- 5,100 a year, for a bellows that seals a moving vacuum joint; 34 thin rings in series share its stroke, and this is one of them.
- Datum: the plane z = 0 where its rim meets the piece below, either another ring or a 0.3 mm steel lip. Both are 51 mm outside.
- At the bore, 31.5 mm in diameter, its upper face meets the next ring at z = 1.2 mm when the bellows is at rest.
- Both edges are joined vacuum-tight, all round.
- The neighbouring rings will copy whatever profile this one has between its edges, and must be able to close up on it.
- Motion: bore against rim, 0.65 mm closing and 0.09 mm opening, 10,000 times, without taking a set.
- Pressure: 1 bar of air on the upper face, vacuum below.
- Bake-out at 150 °C.

Stroke and pressure pull the thickness opposite ways. At 0.1 mm, over the nominal 8.75 mm between the edge lands, the stroke costs 3Etδ/L² ≈ 510 MPa and the air pL²/2t² ≈ 380 MPa. Half the thickness would quadruple the second figure. Together they make 890 MPa, so the foil is AM350, pressed soft and hardened after welding to a yield of about 1030 MPa; 17-4PH is listed in its place, as the nearest stock grade. Fatigue life has to be tested.

A land at each edge, 0.5 mm wide before blending, lies flat on its neighbour for an edge weld. Between them the ring slopes 1.1 mm and carries five ripples, crests and troughs together, each 0.25 mm high, which take up radial strain as it flexes. A neighbour with the same ripples facing the same way nests into it. Radii of 0.5 mm blend the lands into the profile.

At this volume a press tool pays: it ripples the blank, pierces the bore and trims the rim. No burr may remain, or the lands won't touch.

The part in FreeCAD (millimetres):

```python
"""Male diaphragm."""

import math

import FreeCAD as App
import Part
from FreeCAD import Vector

FOLD_OD = 51
FOLD_ID = 31.5
PITCH = 2.4
FOIL = 0.1
LAND = 0.5  # flat weld land at a diaphragm's edge
RIPPLES = 5  # crests and troughs from the bore outward; a straight of the same width follows
RIPPLE_H = 0.25
BLEND = 0.5  # radius where lands, ripples and straight meet
MALE = (PITCH / 2 - FOIL, 0)  # heights of the inner and the outer land within a fold


def diaphragm_section(z_bore, z_rim):
    """Ripples between two flat lands. Those of the neighbouring rings face the same way, so that they nest."""
    start, end = Vector(FOLD_ID / 2 + LAND, 0, z_bore), Vector(FOLD_OD / 2 - LAND, 0, z_rim)
    step = (end - start) * (1 / (RIPPLES + 1))
    up = Vector(0, 0, 1)
    normal = Vector(-step.z, 0, step.x).normalize()
    radius = ((step.Length / 2) ** 2 + RIPPLE_H**2) / (2 * RIPPLE_H)

    # Arcs of the underside as (centre, radius); the radius is negative where the centre is above
    ripples = []
    for i in range(RIPPLES):
        side = (-1) ** i
        centre = start + step * (i + 0.5) - normal * (side * (radius - RIPPLE_H))
        ripples.append((centre, side * radius))

    first = ripples[0][0]
    z = z_bore + BLEND
    bore_blend = Vector(first.x - math.sqrt((radius + BLEND) ** 2 - (z - first.z) ** 2), 0, z)
    reach = math.sqrt((radius + BLEND) ** 2 - (radius - RIPPLE_H + BLEND) ** 2)
    straight_blend = end - step * 1.5 + step * (reach / step.Length) + normal * BLEND
    rim_blend = end + Vector(BLEND * math.tan(normal.getAngle(up) / 2), 0, BLEND)
    arcs = [(bore_blend, -BLEND)] + ripples + [(straight_blend, -BLEND), (rim_blend, -BLEND)]

    # Upward normals where the arcs begin and end
    normals = [up]
    for (c1, r1), (c2, r2) in zip(arcs[:-2], arcs[1:-1]):
        normals.append((c2 - c1) * (1 / (r1 - r2)))
    normals += [normal, up]

    def surface(height):
        """Edges from bore to rim, at a height above the underside."""
        edges = []
        last = Vector(FOLD_ID / 2, 0, z_bore + height)
        for (centre, r), n1, n2 in zip(arcs, normals[:-1], normals[1:]):
            a = centre + n1 * (r + height)
            middle = centre + (n1 + n2).normalize() * (r + height)
            b = centre + n2 * (r + height)
            if (a - last).Length > 1e-6:
                edges.append(Part.LineSegment(last, a).toShape())
            edges.append(Part.Arc(a, middle, b).toShape())
            last = b
        edges.append(Part.LineSegment(last, Vector(FOLD_OD / 2, 0, z_rim + height)).toShape())
        return edges

    bore = Vector(FOLD_ID / 2, 0, z_bore)
    rim = Vector(FOLD_OD / 2, 0, z_rim)
    bore_edge = Part.LineSegment(bore + up * FOIL, bore).toShape()
    rim_edge = Part.LineSegment(rim, rim + up * FOIL).toShape()
    return Part.Face(Part.Wire(surface(0) + [rim_edge] + surface(FOIL)[::-1] + [bore_edge]))


lands = MALE

ring = diaphragm_section(*lands).revolve(Vector(0, 0, 0), Vector(0, 0, 1), 360)

result = ring
Part.show(result)
```
